On the nose of a drone, this housing carries a stabilised camera that hangs below it. Datum: the nose's face at its lower edge; x across, f forward, z up, in mm.
- M4 screws come through the nose at (±44, z 14) and (±44, z 46). A 16 mm cable way is at x 0, z 38.
- Four soft mounts meet it from below at x ±41, f 43 and 103, z 31.5, each with an M4 stud 10 long.
- They carry a plate 100 x 80 with a circuit board; plugs and leads reach z 45.
- A 2 mm floor closes the underside, with M3 screws at (±62, f 9) and (±55, f 120).
- Allow 0.5 kg for the camera unit, at 8 g on landing: 40 N.
- Stay below z 70, clear of a radar's fixings.
- Rain, sun; 100 a year.

Bosses inside a thin closed shell would need an elaborate mould, and 100 a year won't pay for one. Powder-printed PA12 needs none, is tough, and takes paint against the sun.

The wall is 1.5 mm. The back is a 3 mm plate, whose rim stands out about 4.6 mm at the sides and on top; below, it ends level with the body. The camera's weight, hung forward, presses this lower edge against the nose and pulls on the two upper screws: 40 N x 73 mm / 46 mm = 64 N, or 32 N each, which M4 inserts hold easily. The body is 128 mm long and tapers from about 141 to 126 mm in width and from 59 to 52 mm in height. This clears the plate and its leads, and with its rim it is 64 mm high.

The four mounts pull on 14 mm bosses that run up into the roof. Their holes are 11 mm deep for the 10 mm studs. All threads are heat-set inserts, since the screws are undone in service. The floor's bosses start 2 mm up, so that the floor lies flush inside the walls.

The model, in build123d:

```python
"""Snout. Its origin is the brief's datum, and f runs along -y.
BALL_AT, GIMBAL_PLATE_Z, NOSE_Y and SILL_Z count from the drone's own origin."""

from functools import cache
from build123d import *

UP = (Align.CENTER, Align.CENTER, Align.MIN)
DOWN = (Align.CENTER, Align.CENTER, Align.MAX)
SIDES = (-1, 1)
PX = (1, 0, 0)
PY = (0, 1, 0)
PZ = (0, 0, 1)
NZ = (0, 0, -1)
INSERT_L = {3: 5, 4: 8}
DECK_T = 1.5
MOUNT_H = 15
SILL_Z = 512
SKIN = 1.5
NOSE_Y = -367
SNOUT_L, SNOUT_W, SNOUT_H, SNOUT_R, SNOUT_BACK, SNOUT_RIM = 128, (71, 63), (60, 52), 8, 3, 4
SNOUT_SCREWS = [(s * 44, z) for s in SIDES for z in (14, 46)]
SNOUT_FLOOR_SCREWS = [(s * x, y) for s in SIDES for x, y in ((62, -9), (55, -120))]
SNOUT_WAY = (38, 16)  # height and diameter
BALL_AT = (0, -440, 442)
YOKE_Z = (58, 67)
SERVO_H = 18
GIMBAL_MOUNTS = [(s * 41, t * 30) for s in SIDES for t in SIDES]
GIMBAL_PLATE_Z = BALL_AT[2] + YOKE_Z[1] + SERVO_H


def facing(at, axis, x=None):
    """A place whose z points along axis."""
    return Location(Plane(at, x_dir=x or (PY if abs(axis[0]) > 0.9 else PX), z_dir=axis))


def level(points, z, axis=PZ):
    return [facing((x, y, z), axis) for x, y in points]


def drill(places, d, depth):
    with Locations(*places):
        Cylinder(d / 2, depth, align=DOWN, mode=Mode.SUBTRACT)


def rod(places, d, height):
    with Locations(*places):
        Cylinder(d / 2, height, align=UP)


def insert_holes(places, m, depth=None):
    """For heat-set inserts, with room for the screw's tip."""
    drill(places, m + 1, depth or INSERT_L[m] + 1.5)


def outline(points, radius=0):
    with BuildSketch() as shape:
        with BuildLine():
            Polyline(*points, close=True)
        make_face()
        if radius:
            fillet(shape.vertices(), radius)
    return shape.sketch


def both_sides(half):
    """A closed outline from its right half."""
    return [*half, *((-x, y) for x, y in reversed(half))]


def rounded_body(plan, side, radius):
    """What a plan (x, y) and a side view (y, z) share, grown by radius all round."""
    with BuildPart() as core:
        extrude(outline(plan), 2000, both=True)
        extrude(Plane.YZ * outline(side), 2000, both=True, mode=Mode.INTERSECT)
        offset(amount=radius, kind=Kind.ARC)
    return core.part


PAN_Y = BALL_AT[1] - NOSE_Y  # the camera's upright axis, from the snout's origin
MOUNT_Z = GIMBAL_PLATE_Z + DECK_T + MOUNT_H - SILL_Z


def snout_plan():
    return both_sides([(SNOUT_W[1] - SNOUT_R, SNOUT_R - SNOUT_L), (SNOUT_W[0] - SNOUT_R, 10)])


def snout_body(inset):
    side = [(SNOUT_R - SNOUT_L, -20), (10, -20), (10, SNOUT_H[0] - SNOUT_R), (SNOUT_R - SNOUT_L, SNOUT_H[1] - SNOUT_R)]
    with BuildPart() as body:
        add(rounded_body(snout_plan(), side, SNOUT_R - inset))
        split(bisect_by=Plane.XY)
        split(bisect_by=Plane.XZ.offset(SNOUT_BACK if inset else 0))
    return body.part


SNOUT_SEATS = [facing((x, 0, z), PY) for x, z in SNOUT_SCREWS]


@cache
def make_snout():
    mounts = [(x, PAN_Y + y) for x, y in GIMBAL_MOUNTS]
    with BuildPart() as snout:
        add(snout_body(0))
        with BuildSketch(Plane.XZ) as rim:
            Rectangle(2 * (SNOUT_W[0] + SNOUT_RIM), SNOUT_H[0] + SNOUT_RIM, align=(Align.CENTER, Align.MIN))
            fillet(rim.vertices().group_by(Axis.Y)[-1], SNOUT_R)
        extrude(amount=SNOUT_BACK)
        add(snout_body(SKIN), mode=Mode.SUBTRACT)
        with BuildPart():
            rod(level(mounts, MOUNT_Z), 14, 30)
            rod(level(SNOUT_FLOOR_SCREWS, 2), 13, 9)
            rod([at * Pos(0, 0, -11) for at in SNOUT_SEATS], 10, 10)
            add(snout_body(SKIN / 2), mode=Mode.INTERSECT)
        insert_holes(level(mounts, MOUNT_Z, NZ), 4, 11)
        insert_holes(level(SNOUT_FLOOR_SCREWS, 2, NZ), 3, 7.5)
        insert_holes(SNOUT_SEATS, 4)
        drill([facing((0, 0, SNOUT_WAY[0]), PY)], SNOUT_WAY[1], SNOUT_BACK)
    return snout.part


result = make_snout()
```
